- Fixed half of a small positioning stage. Origin: centre of the mounting plane; y along travel, z up.
- Two guide rails, 3.9 × 4 × 80: seats z 2.9, backs x ±6.5, up to 120 N inward on each. M1.6 screws at x ±8.3, y −35 to 35, pitch 10.
- Moving rails pass above z 2.9 outside x ±11.1. Screws at x 13.2, same y, need a 2 mm blade from below.
- Piezo drive on z 2.6: x −5.1 to 5.3, y −23.3 to 2; M1.6 at (0, −21.3), (3.5, −21.3), (3.5, −11.8). Its middle moves; leads run beneath. M4 × 0.5 adjuster below (−3.3, 0).
- Sensor board, 10.4 × 20: underside z 4.2, centre (−0.3, 13.5); M1.6 at (−3.3, 6), (−3.3, 15).
- Cables Ø1.8 at x 3.9, Ø2.4 at x −1.2, leaving at +y; clamp on z 3.5, y 33.5, M1.6 at x −3.9, 1.5.
- Carriage above z 6.8.
- Table: M2 screws with low heads, ISO 14580, 25 mm grid, from above.
- 240 N down; 300 yearly.

The rails want two seats and two upright faces, and the drive wants the space between them. That makes an inverted T with a hollow rib, milled from 6061-T6 and anodised. Seats and rib flanks are finished last, in one set-up, after the pocket has released the bar's stress.

The rib is 13 mm wide and the pocket 11, leaving 1 mm walls. Under 120 N spread over 80 mm they bend 2 to 3 µm at most. Pocket corners have a 2.5 mm radius for the cutter.

The pocket floor steps to suit each unit: 2.6 for the drive, 4.2 for the board, 3.5 for the clamp. A well 0.3 mm deep frees the drive's moving middle, and a trench takes its leads.

The flanges stop at 2.6, so the moving rails clear them by 0.3. Counterbores 1.8 deep sink the M2 heads. Hole rows at y ±20 and ±30 give 25 × 50 for the grid. Eight 2.6 mm holes admit the blade. The underside is relieved by 0.2 over its middle 20 mm, so the base stands on two 5 mm lands.

The part in CadQuery (millimetres):

```python
"""Base."""

import cadquery as cq

WIDTH = 30
LENGTH = 80
M16 = 1.6
M4 = 4
M2_CLEAR = 2.2
STEP = 0.3  # running room over and under the rails
RAIL_H = 4
RAIL_HOLE_X, RAIL_PITCH, RAIL_HOLES = 1.8, 10, 8
RAIL_YS = [(i - (RAIL_HOLES - 1) / 2) * RAIL_PITCH for i in range(RAIL_HOLES)]
RIB_W, RIB_Z, SEAT_W, SEAT_Z = 13, 6.5, 21, 2.9
FLANGE_Z = SEAT_Z - STEP
UNDERCUT_W, UNDERCUT = 20, 0.2
INNER_HOLES = [(s * (RIB_W / 2 + RAIL_HOLE_X), y) for s in (-1, 1) for y in RAIL_YS]
OUTER_HOLES = [(s * (WIDTH / 2 - RAIL_HOLE_X), y) for s in (-1, 1) for y in RAIL_YS]
ACCESS_D, ACCESS_HOLES = 2.6, OUTER_HOLES[RAIL_HOLES:]
CORNERS = [(-1, -1), (1, -1), (1, 1), (-1, 1)]
GRID, FOOT_CBORE_D, FOOT_CBORE_DEPTH = 25, 4.1, 1.8
FOOT_HOLES = [(i * GRID / 2, j * y) for y in (20, 30) for i, j in CORNERS]
BAY_W, BAY_R, FLOOR_Z, CLAMP_Z = 11, 2.5, 2.6, 3.5  # pocket for drive, board and clamp
BAY_NEAR, PLINTH_NEAR, PLINTH_FAR, CLAMP_NEAR, BAY_FAR = -26, 3, 18, 29, 39  # where its floor steps
TRENCH_AT, TRENCH_W, TRENCH_L, TRENCH_Z = (0.4, -10.5), 2.8, 17, 1.1  # takes the piezo leads under the leaves
CARRIAGE_Z = SEAT_Z + RAIL_H
PAD_X = -3.3
SPINE_X = 5
STACK_Y = -13.5
FLEXURE_HOLES = [(3.3, -21.3), (6.8, -21.3), (6.8, -11.8)]
SCALE_T = 0.4
SENSOR_H, READ_GAP = 0.9, 0.9
BOARD_W = 10.4
BOARD_T = 0.8
BOARD_Y = 13.5
BOARD_X = (BOARD_W - BAY_W) / 2  # its left edge lies against the pocket's wall, which squares it to the scale
BOARD_Z = CARRIAGE_Z + STEP - SCALE_T - READ_GAP - SENSOR_H - BOARD_T
BOARD_HOLES = [(-3, -7.5), (-3, 1.5)]
DRIVE_CABLE, ENCODER_CABLE = (3.9, -5, 1.8, 1.3), (-1.2, 21, 2.4, 1.7)  # x, the groove's start, diameter, depth
CABLES = (DRIVE_CABLE, ENCODER_CABLE)
CLAMP_Y = 33.5
CLAMP_HOLES = [(-3.9, 0), (1.5, 0)]
BAY_ROOMS = {"board plinth": (BAY_NEAR, BAY_FAR, BOARD_Z), "drive floor": (BAY_NEAR, PLINTH_NEAR, FLOOR_Z),
             "clamp seat": (PLINTH_FAR, BAY_FAR, CLAMP_Z), "wire room": (PLINTH_FAR, CLAMP_NEAR, FLOOR_Z)}  # from y, to y, floor
WELL_W, WELL_L = BAY_W / 2 + PAD_X + SPINE_X, 12  # frees leaves and stack from the floor
WELL_AT = ((WELL_W - BAY_W) / 2, STACK_Y)
BAY_HOLES = ([(PAD_X + x, y) for x, y in FLEXURE_HOLES] + [(BOARD_X + x, BOARD_Y + y) for x, y in BOARD_HOLES]
             + [(x, CLAMP_Y + y) for x, y in CLAMP_HOLES])
UPWARD = (True, True, False)

base = cq.Workplane("XY").box(WIDTH, LENGTH, FLANGE_Z, centered=UPWARD)
for width, top in ((SEAT_W, SEAT_Z), (RIB_W, RIB_Z)):
    base = base.union(cq.Workplane("XY").box(width, LENGTH, top, centered=UPWARD))
base = base.cut(cq.Workplane("XY").box(UNDERCUT_W, LENGTH, 2 * UNDERCUT))

for near, far, floor in BAY_ROOMS.values():
    room = (
        cq.Workplane("XY", origin=(0, (near + far) / 2, floor))
        .box(BAY_W, far - near, RIB_Z, centered=UPWARD)
        .edges("|Z").fillet(BAY_R)
    )
    base = base.cut(room)

for x, start, d, depth in CABLES:
    groove = (
        cq.Workplane("XY", origin=(x, LENGTH / 2, CLAMP_Z - depth))
        .slot2D(LENGTH - 2 * start, d, 90)
        .extrude(RIB_Z)
    )
    base = base.cut(groove)

well = (
    cq.Workplane("XY", origin=(*WELL_AT, FLOOR_Z - STEP))
    .box(WELL_W, WELL_L, STEP, centered=UPWARD)
    .edges("|Z").fillet(BAY_R)
)
trench = (
    cq.Workplane("XY", origin=(*TRENCH_AT, TRENCH_Z))
    .slot2D(TRENCH_L, TRENCH_W, 90)
    .extrude(FLOOR_Z)
)
base = base.cut(well).cut(trench)

for d, places in ((M16, INNER_HOLES + BAY_HOLES), (M4, [(PAD_X, 0)]), (ACCESS_D, ACCESS_HOLES),
                  (M2_CLEAR, FOOT_HOLES)):
    base = base.cut(cq.Workplane("XY").pushPoints(places).circle(d / 2).extrude(RIB_Z))

# the counterbores also clear the edge of the seat above the flange
foot_cbores = (
    cq.Workplane("XY", origin=(0, 0, FLANGE_Z - FOOT_CBORE_DEPTH))
    .pushPoints(FOOT_HOLES)
    .circle(FOOT_CBORE_D / 2)
    .extrude(RIB_Z)
)
base = base.cut(foot_cbores)

result = base
```
